Each drone carries two battery packs in dry tubes outside its hull, down to 300 m in the sea. Please design that tube; we need 80 a year.

The pack is 58 mm in diameter and 471 long, with 3.5 mm of squeezed rubber at either end. Both ends are closed by screwed plugs whose shoulders, 65 in diameter, land on the tube's end faces. From the shoulder inward, each plug has a 12 mm land of 60.92 mm with two O-rings (2 mm cord on a 57.8 groove), then an M60 x 1 thread up to 24 mm deep.

The tube slides lengthwise through plastic liners of 65.5 mm bore when crews change batteries on deck, so its outside must be plain. The plugs come off in the workshop for servicing. The tail plug carries a zinc anode, which protects tube and nose plug too, through the bare metal of the end threads.

Pack, rubber and plugs add up to 471 + 7 + 48 = 526 mm between the shoulders. The liners set the outside at 65 mm.

I start from drawn 6061 tube with a 59 mm bore. That passes the pack with 0.5 mm all round and is also the core size of the M60 x 1 thread. The 3 mm wall buckles near 150 bar by the long-tube formula, against 30 in service; 2 mm on the same outside would come down to 44.

Both ends are turned alike. The seal bore, 61 mm, lies outside the thread, so the O-rings never cross it and the thread stays dry. The wall there is 2 mm: 3 x 65 / (2 x 2) = 49 MPa. The rings stand 61.8 mm across, so the mouth opens to 62.4 and leads them in by a cone. A 2 mm relief ends the thread. Hard anodising guards against salt and sliding wear. Both threads are masked from it: they stay dry, and through them the zinc on the tail plug protects the tube wherever the coating is scratched. Bare aluminium seizes on bare aluminium, so the threads are greased before the plugs go in; screwed tight, their flanks still touch metal to metal.

The part in build123d (millimetres):

```python
"""Battery tube."""

from build123d import *

LEAD_IN = 0.5
BATTERY_D = 65
BATTERY_L = 526
BATTERY_BORE, BATTERY_SEAL, BATTERY_SEAL_L, BATTERY_MOUTH, BATTERY_MOUTH_L = 59, 61, 13, 62.4, 2  # the seal lies outside the thread, behind a cone wider than its rings
BATTERY_THREAD = 60
BATTERY_THREAD_END = 25
RELIEF_W = 2


def half_section(*points):
    """The half section of a round piece through (r, z); a third figure is the radius of an arc to that point, positive if it bulges outward on the way up."""
    with BuildSketch(Plane.XZ) as sketch:
        with BuildLine():
            for a, b in zip(points, (*points[1:], points[0])):
                if len(b) > 2:
                    RadiusArc(a[:2], b[:2], -b[2])
                else:
                    Line(a[:2], b[:2])
        make_face()
    return sketch.sketch


BATTERY_SEAT = [(BATTERY_THREAD / 2, -BATTERY_SEAL_L), (BATTERY_SEAL / 2, LEAD_IN - BATTERY_SEAL_L), (BATTERY_SEAL / 2, -BATTERY_MOUTH_L), (BATTERY_MOUTH / 2, 0)]  # from the tube's end
BATTERY_RELIEF_D = BATTERY_THREAD + 0.4

deep = -BATTERY_THREAD_END - RELIEF_W
seat = [(BATTERY_BORE / 2, deep), (BATTERY_RELIEF_D / 2, deep), (BATTERY_RELIEF_D / 2, -BATTERY_THREAD_END), (BATTERY_THREAD / 2, -BATTERY_THREAD_END), *BATTERY_SEAT]
top = [(r, z + BATTERY_L / 2) for r, z in seat]
with BuildPart() as tube:
    revolve(half_section(*[(r, -z) for r, z in top], (BATTERY_D / 2, -BATTERY_L / 2), (BATTERY_D / 2, BATTERY_L / 2), *reversed(top)), Axis.Z)

result = tube.part
```
